The front half of a robot's round base cover doubles as its bumper. Datum: the robot's vertical axis and the floor.

It rests on four rubber mounts with M4 sockets. Their tops are 135 mm up, two at 40 mm ahead and 225 to each side, two at 136 ahead and 48 to each side. Behind it, a round rubber switch strip of 264.5 mm radius, 66 to 79 mm up, must be pressed in any frontal bump; the cover moves back up to 10 mm. The fixed rear half begins 9.3 mm behind the axis.

A lidar, 52 mm across with its top 125 mm up, stands 218 mm ahead and scans just below the skirt's hem, which is 132 mm up with a 265 mm radius. It must never be touched. Overall radius: at most 300 mm. Stopping 49 kg from 0.16 m/s in 8.5 mm takes about 75 N. Yearly need: 500.

The cover must give a little, survive knocks and be cheap at 500 a year. A 5 mm ABS sheet, vacuum formed and routed, does that: forming stretches it to about 1.7 times its area, which leaves the drawn 3 mm wall on average.

The outer wall has a 270 mm radius at its foot, 42 mm above the floor, and leans in 3 degrees to leave the tool. Its inner face stands about 1 mm off the switch strip, so a short push closes the contact.

The top steps. In front it stays at 104 mm, below the scan. Further back it rises to 138 mm, where its underside rests on the mounts. The riser is swept back 15 degrees to each side to clear the lidar's view.

The lidar's opening is 81 mm, or 14.5 mm of room all round. After the full 10 mm stroke 4.5 mm remains. The rear edge ends 3.3 mm ahead of the axis. That leaves a 12.6 mm gap to the fixed half, which stays open through the stroke.

With the skirt's hem at 265 mm, the full stroke serves only against things lower than the hem. The cover's foot stands just 5 mm ahead of it, so a leg or a chair meets the fixed skirt 3.5 mm after the contact closes, and stopping 49 kg from 0.16 m/s then takes about 180 N, not 75. The skirt's designer is therefore asked to bring the hem in by 7 mm, to a 258 mm radius; the foot, at 260 mm after the full stroke, then still leads it. The cover suits that hem as it is: at the hem's height its riser has a 243 mm radius, about 12 mm inside the skirt's inner face.

What is taller than about 730 mm meets the touch screen first. Its lower edge reaches 362 mm ahead, 92 mm past the cover, and the strip stays open. The designer of the screen's mounting is therefore asked for a second switch strip on the front of that edge, 300 mm long and of the same 12 mm section. It needs a lead at each end, and is wired in series ahead of this one, whose end resistor then watches both.

Overhanging edges stay open. From the hem up to about 730 mm, a bed frame or a table top with free room beneath passes over the cover and meets the skirt. A counter top that overhangs higher than about 750 mm meets the glass above the second strip. Neither closes a strip. Whether the robot's map must keep it away from such edges, or the skirt and the screen need switches behind them too, is for the lead engineer to decide.

CAD program (CadQuery, mm):

```python
"""Base ring front."""

import math
import cadquery as cq

FORMED_WALL = 3
SEAM_GAP = 0.6
RING_R, RING_LOW, RING_TOP, RING_EDGE, RING_DRAFT = 270, 42, 104, 8, 3
STEP_R, STEP_TOP, STEP_NOSE, STEP_SWEEP, STEP_DRAFT, STEP_RIM = 247, 138, -174, 15, 8, 25  # the raised back wall of the lidar slot
LIDAR_Y, LIDAR_HOLE = -218, 81
BUMPER_POSTS = [(side * x, y) for x, y in ((225, -40), (48, -136)) for side in (1, -1)]  # the front half of the ring floats on rubber, as a bumper
BUMPER_GIVE = 3
BUMPER_HOLE = 4.5
BUMPER_LUG = 18


def cos(degrees):
    return math.cos(math.radians(degrees))


def tan(degrees):
    return math.tan(math.radians(degrees))


def step_plan(inset):
    """The plan of the raised step: round, and cut back in a vee to clear the lidar's view."""
    nose = STEP_NOSE + inset / cos(STEP_SWEEP)
    wing = nose + 300 * tan(STEP_SWEEP)
    return (
        cq.Sketch()
        .circle(STEP_R - inset)
        .polygon([(0, nose), (300, wing), (300, 300), (-300, 300), (-300, wing), (0, nose)], mode="i")
        .clean()
        .vertices()
        .filter(lambda v: v.Y < -50)
        .fillet(45 - inset)
        .reset()
    )


def ring_body(inset=0, low=RING_LOW):
    """The whole base ring as a solid, or with inset the room inside it."""
    cone = cq.Solid.makeCone(
        RING_R - inset + (RING_LOW - low) * tan(RING_DRAFT),
        RING_R - inset - (RING_TOP - inset - RING_LOW) * tan(RING_DRAFT),
        RING_TOP - inset - low,
        cq.Vector(0, 0, low),
    )
    step = (
        cq.Workplane("XY", origin=(0, 0, RING_TOP - inset))
        .placeSketch(step_plan(inset * tan(45 - STEP_DRAFT / 2)))
        .extrude(STEP_TOP - RING_TOP, taper=STEP_DRAFT)
    )
    return (
        cq.Workplane(obj=cone)
        .edges(">Z")
        .fillet(RING_EDGE - inset)
        .union(step)
        .faces(">Z")
        .edges()
        .fillet(2 * FORMED_WALL - inset)
    )


def ring_opening():
    """The opening for the chassis. The front half keeps a lug for each of the two mounts behind the lidar."""
    return (
        step_plan(STEP_RIM)
        .push(BUMPER_POSTS[2:])
        .circle(BUMPER_LUG / 2, mode="s")
        .reset()
        .clean()
        .vertices()
        .filter(lambda v: abs(abs(v.X) - BUMPER_POSTS[2][0]) < BUMPER_LUG)
        .fillet(4)
        .reset()
    )


opening = cq.Workplane("XY", origin=(0, 0, RING_TOP)).placeSketch(ring_opening()).extrude(50)
lidar_hole = cq.Workplane("XY", origin=(0, LIDAR_Y, RING_TOP)).circle(LIDAR_HOLE / 2).extrude(6, both=True)
bumper_holes = (
    cq.Workplane("XY", origin=(0, 0, STEP_TOP))
    .pushPoints(BUMPER_POSTS)
    .circle(BUMPER_HOLE / 2)
    .extrude(5, both=True)
)
front = cq.Workplane("XZ", origin=(0, -SEAM_GAP / 2 - BUMPER_GIVE, 0)).rect(600, 600).extrude(300)

result = (
    ring_body()
    .cut(ring_body(FORMED_WALL, RING_LOW - 5))
    .cut(opening)
    .cut(lidar_hole)
    .cut(bumper_holes)
    .intersect(front)
)
```
